Grip is the job here: this is the running surface of a drive wheel on a household floor robot.

- The ABS rim is 60 mm in diameter and 19 mm wide. A ridge 0.8 mm high and about 2 mm wide runs round its middle.
- The axle is 35 mm above the floor.
- The wheel well leaves 35.7 mm of radius at its tightest, behind the wheel as its arm swings. Sideways, from the rim's middle, there are 12 mm on one side and 10.3 mm on the other.
- Load 18 N a wheel. The drive can put up to 0.5 N·m into it, at 80 rpm.
- It runs on smooth tiles, wet floors, rugs and the edges of door sills. It must not mark floors, hum, or creep round the rim.
- 200,000 a year are needed.

The axle height sets the diameter at 70 mm, which leaves 5 mm of radius over the rim. I fill it with TPE, injected straight onto the wheel. It bonds to the ABS and closes round the ridge, which holds it sideways. At 0.5 N·m the bond carries 0.5 / 0.03 = 17 N round the whole rim, which is little. A separate rubber ring would have to be stretched on and could creep.

The width is 19 mm, like the rim, and leaves 0.8 mm on the tighter side.

Three millimetres of the thickness are a closed band, and 2 mm are tread. The tread has two rows of 18 blocks, offset by half a pitch. A block covers 10.6° of each 20° pitch, so one row's blocks bridge the other's gaps. Some block always stands on the floor, which keeps the wheel from humming, and the gaps give edges for rugs and sills. The rows also let each mould half form one row and draw straight off.

CAD program (CadQuery, mm):

```python
"""Tyre."""

from math import radians, tan

import cadquery as cq

DRAFT = 0.5
TYRE_D = 70
TYRE_W = 19
TREAD_BLOCKS = 18
TREAD_DEPTH = 2
RIM_D = 60


def spun(*corners):
    """A profile of (radius, z) revolved about an upright axis."""
    return cq.Workplane("YZ").polyline(corners).close().revolve(360, (0, 0, 0), (0, 1, 0))


def rim_profile():
    """The rim's outside, with a ridge that keys the tyre."""
    r, half = RIM_D / 2, TYRE_W / 2
    return (r - 0.1, -half), (r, -1.2), (r + 0.8, -1), (r + 0.8, 1), (r, 1.2), (r - 0.1, half)


half, base = TYRE_W / 2, TYRE_D / 2 - TREAD_DEPTH

# one tread block, its outer face on the tyre's drafted outside
outside = spun((0, 0), (TYRE_D / 2, 0), (TYRE_D / 2 - half * tan(radians(DRAFT)), half), (0, half))
block = (
    cq.Workplane("XY")
    .polyline([(base - 1, -3.9), (TYRE_D / 2 + 1, -3), (TYRE_D / 2 + 1, 3), (base - 1, 3.9)])
    .close()
    .extrude(half, taper=DRAFT)
    .intersect(outside)
)

tyre = spun(*rim_profile(), (base - 0.1, half), (base, 0), (base - 0.1, -half))
for tread, turn in ((block, 0), (block.mirror("XY"), 180 / TREAD_BLOCKS)):  # two staggered rows
    for i in range(TREAD_BLOCKS):
        tyre = tyre.union(tread.rotate((0, 0, 0), (0, 0, 1), turn + i * 360 / TREAD_BLOCKS))

result = tyre
```
